Dirt collects in this open-topped box at a robot vacuum's tail; the owner slides it out rearward, sees how full it is, and may drop it. It holds 0.4 l, or 0.2 kg. Heights are from the floor, depths from the robot's centre, and the tail's radius is 173 mm. The bay starts 75.5 mm back; it is 222 mm wide up to a ledge at 36 mm, 228 mm wide above, flares from 107.5 mm back, and ends at 72.3 mm. In front, a framed door needs an opening 140 × 33 mm from 14.2 mm up, and air leaves by a port 52 × 9.5 mm from 57 mm up, 30 mm left of centre. A filter frame lies at 49 mm; a 2 mm lid closes the top. A latch 44 mm wide, from 148 mm back, is pinched down 4 mm between thumb and finger; its 5.3 mm stem, 158 mm back, stands in a spring 10.5 mm wide whose foot is at 26 mm.

To show its filling and survive a fall, the bin is clear polycarbonate, injection moulded with 2 mm walls. The drop is still to be tested.

- It is 212 mm wide below the ledge and wider above, so its shoulders ride on the ledge as it slides. A chamfer under the front edge leads it in.
- The dirt room runs from 14 to 49 mm high over about 14,000 mm²: 0.49 l.
- Door opening and air port are both in the front, so one slide forms them.
- Ribs at the sides and on the latch's shaft carry the filter frame. The top edge is stepped at 70 mm, so the lid lies flush.
- The latch runs in a shaft at the rear. Its floor is a bridge at 24 to 26 mm, which seats the spring and has a 6.2 mm hole for the stem. Under it a pocket, open below, takes the finger; a notch in the rear wall admits the thumb.
- Floor and outer walls meet in 1 mm fillets, except in front, where the door's frame sits. The finger pocket's walls meet the floor in sharp corners, where polycarbonate may crack in a fall; these must get 1 mm fillets too, on the dirt side.

CAD program (CadQuery, mm):

```python
"""Dust bin."""

import math
import cadquery as cq

DRAFT, LEAST_DRAFT, SHUT_OFF = 0.7, 0.55, 3  # degrees; the last on edges at which cavity and core shut on each other
PAN_COVE = 1
TAIL_R = 173
PAN, SEAM, TOP = 12, 36, 80  # underside, joint of chassis and shell, top face
BAY_X = 111
BAY_KNEE = 107.5
BAY_FLARE = 0.75
GATE_ROOM = 0.9
FAN_X = 30
DUCT_W = 52
DUCT_MOUTH = (57, 66.5)
BIN_X, BIN_WIDE_X, BIN_Y, BIN_TOP, BIN_WALL = 106, 113.4, 77.6, 72, 2
CREASE_Y, CREASE_R, CREASE_SLOPE, BIN_GATE_Y = -41, 159, 10, 113
TOWER_Y, TOWER_X, LATCH_POST_Y, BRIDGE_Z = 144, (27, 31), 158, 24
FRAME_Z = 49
RELEASE_X, RELEASE_Y, RELEASE_FLOOR, RELEASE_TRAVEL = 22, 148, 54, 4
LID_Z = BIN_TOP - BIN_WALL
LID_LIP = 1.2
RELEASE_TOP = LID_Z - 0.4
HATCH_X, HATCH_Z = 70, (14.2, 47.1)  # the opening in the front, by which the bin is emptied


def outline(points, z, radius=0, inset=0):
    """A wire through counterclockwise points, its corners rounded, then moved inward by the inset."""
    points = [cq.Vector(x, y, z) for x, y in points]
    up = cq.Vector(0, 0, 1)
    corners = []
    for before, point, after in zip(points[-1:] + points[:-1], points, points[1:] + points[:1]):
        a = up.cross((point - before).normalized())
        b = up.cross((after - point).normalized())
        mitre = (a + b) * (1 / (1 + a.dot(b)))
        if radius:
            r = math.copysign(radius, a.cross(b).z)  # negative in a hollow corner
            centre = point + mitre * r
            corners.append([centre + n * (inset - r) for n in (a, (a + b).normalized(), b)])
        else:
            corners.append([point + mitre * inset])
    edges = []
    for last, corner in zip(corners[-1:] + corners[:-1], corners):
        edges.append(cq.Edge.makeLine(last[-1], corner[0]))
        if radius:
            edges.append(cq.Edge.makeThreePointArc(*corner))
    return cq.Wire.assembleEdges(edges)


def drafted(points, z0, z1, radius=0, angle=DRAFT):
    """The outline as it is at z0, carried to z1; it narrows on the way."""
    inset = abs(z1 - z0) * math.tan(math.radians(angle))
    sections = [outline(points, z0, radius), outline(points, z1, radius, inset)]
    return cq.Workplane(obj=cq.Solid.makeLoft(sections, True))


def slab(xs, ys, z0, z1, radius=0, angle=DRAFT):
    """A drafted block between two x and two y."""
    return drafted([(xs[0], ys[0]), (xs[1], ys[0]), (xs[1], ys[1]), (xs[0], ys[1])], z0, z1, radius, angle)


def post(spot, d, z0, z1, angle=DRAFT):
    """A drafted round boss or core, d across at z0."""
    high = abs(z1 - z0)
    base, way = cq.Vector(*spot, z0), cq.Vector(0, 0, 1 if z1 > z0 else -1)
    if angle:
        solid = cq.Solid.makeCone(d / 2, d / 2 - high * math.tan(math.radians(angle)), high, base, way)
    else:
        solid = cq.Solid.makeCylinder(d / 2, high, base, way)
    return cq.Workplane(obj=solid)


def pin(spot, d, z0, z1):
    return post(spot, d, z0, z1, 0)


def turned(points, spot=(0, 0)):
    """A profile of (r, z) revolved about an upright axis."""
    return cq.Workplane("XZ", origin=(*spot, 0)).polyline(points).close().revolve(360, (0, 0, 0), (0, 1, 0))


def along_x(points, xs):
    """A profile of (y, z) between two x."""
    return cq.Workplane("YZ", origin=(xs[0], 0, 0)).polyline(points).close().extrude(xs[1] - xs[0])


def window(xs, zs, y0, y1, radius=1.5, angle=DRAFT):
    """A drafted core along y, of the given size at y0."""
    return slab(xs, zs, -y0, -y1, radius, angle).rotate((0, 0, 0), (1, 0, 0), 90)


def about(middle, width):
    return middle - width / 2, middle + width / 2


def pair(solid):
    """A feature of the left side, and its mirror image."""
    return solid.mirror("YZ", union=True)


O = (0, 0)
DUCT_X = about(FAN_X, DUCT_W)


def bin_block(inset, z0, z1, angle=DRAFT):
    """The bin as it is at its top edge, carried from z0 to z1."""
    half = BIN_WIDE_X - inset
    knee = BAY_KNEE + (half - BAY_X) * BAY_FLARE + 1.3 + inset * 1.25
    side = [(half, BIN_Y + inset), (half, knee), (half + 40, knee + 40 * BAY_FLARE), (half + 40, 200)]
    block = drafted(side + [(-x, y) for x, y in side[::-1]], z0, z1, max(4 - inset, 1), angle)
    return block.intersect(post(O, 2 * (TAIL_R - 0.2 - inset), z0, z1, angle))


def bin_form(inset):
    z, far = PAN + inset, 240
    slope = [(x, 96 + 4.6 + inset * 1.25 + (x - 100) * BAY_FLARE) for x in (140, BIN_X - inset)]
    side = [(BIN_X - inset, 60), (140, 60), *slope]
    return (
        bin_block(inset, BIN_TOP + inset, z)
        .cut(pair(drafted(side, 5, SEAM + inset)))  # the shoulders ride on the chassis
        .cut(turned([(CREASE_R, z), (far, z + (far - CREASE_R) * math.tan(math.radians(CREASE_SLOPE))), (far, 0), (CREASE_R, 0)], (0, CREASE_Y)))
    )


def bin_room():
    """Its floor meets the walls in a fillet, but for the front, where the door's frame sits."""
    return (
        bin_form(BIN_WALL)
        .edges()
        .filter(lambda e: e.BoundingBox().zmax < BRIDGE_Z and e.Center().z > PAN + BIN_WALL + 1)
        .fillet(PAN_COVE)
    )


def tower(grow, z0, z1, angle):
    points = [(TOWER_X[0] + grow, TOWER_Y - grow), (TOWER_X[1] + grow, 176), (-TOWER_X[1] - grow, 176), (-TOWER_X[0] - grow, TOWER_Y - grow)]
    return drafted(points, z0, z1, 4 + grow, angle).intersect(post(O, 2 * (TAIL_R - 3 + grow / 2), z0, z1, angle))


def thumb_notch():
    return slab(about(0, 2 * RELEASE_X - 6), (165, 180), RELEASE_FLOOR - RELEASE_TRAVEL, TOP, 0, -SHUT_OFF)


def collar(grow, z0, z1, angle):
    return slab((-RELEASE_X - grow, RELEASE_X + grow), (RELEASE_Y - grow, 190), z0, z1, 4 + grow, angle)


seat, roof = (0, LATCH_POST_Y), BRIDGE_Z + BIN_WALL

inside = tower(BIN_WALL - 0.2, roof, 5, -DRAFT).union(collar(BIN_WALL, LID_Z, roof - 1, -DRAFT))
for y in (84, 102):
    inside = inside.union(pair(slab((BIN_X - 1.5, BIN_WIDE_X), about(y, 1.4), FRAME_Z, SEAM + 1, 0, -DRAFT)))  # carry the filter frame
inside = (
    inside
    .union(slab(about(0, 1.4), (RELEASE_Y - 5, RELEASE_Y - 1), FRAME_Z, roof - 1, 0, -DRAFT))
    .intersect(bin_form(BIN_WALL / 2))
)

result = (
    bin_form(0)
    .cut(along_x([(BIN_Y, PAN), (BIN_Y + 2.2, PAN), (BIN_Y, PAN + 1.5)], about(0, 2 * BIN_X)))  # a chamfer leads it in
    .cut(bin_room())
    .union(inside)
    # finger pocket and shaft of the release
    .cut(tower(-0.2, BRIDGE_Z, 5, -LEAST_DRAFT))
    .cut(collar(0, roof, TOP, -LEAST_DRAFT).intersect(bin_form(BIN_WALL)))
    .cut(collar(-2, BRIDGE_Z, roof, 0).intersect(pin(O, 2 * (TAIL_R - 5), 0, TOP)))
    .union(pin(seat, 14, BRIDGE_Z, roof))
    .union(slab(about(0, 2 * RELEASE_X), about(seat[1], 1.6), BRIDGE_Z, roof, 0, 0))
    .union(slab(about(0, 1.6), (RELEASE_Y, TAIL_R - 4), BRIDGE_Z, roof, 0, 0))
    .cut(pin(seat, 6.2, 5, 40))
    .cut(window(about(0, 2 * HATCH_X), HATCH_Z, BIN_Y + 3.2, BIN_Y - 1, 0.5, -LEAST_DRAFT))
    .cut(window(DUCT_X, DUCT_MOUTH, BIN_Y - 1, BIN_Y + 3.2))
    .cut(thumb_notch())
    # the gate of the release runs in this groove
    .cut(slab(about(0, 5), (RELEASE_Y - GATE_ROOM - 0.2, RELEASE_Y + 1), RELEASE_TOP - RELEASE_TRAVEL - 2.5, TOP, 0, -LEAST_DRAFT))
    .cut(bin_block(LID_LIP, LID_Z, TOP, 0))  # the lid's ledge
    .cut(turned([(1.4, PAN - 1), (2.4, PAN - 1), (2.4, PAN + 0.3), (1.4, PAN + 0.3)], (0, BIN_GATE_Y)))  # ring round the gate mark
)
```
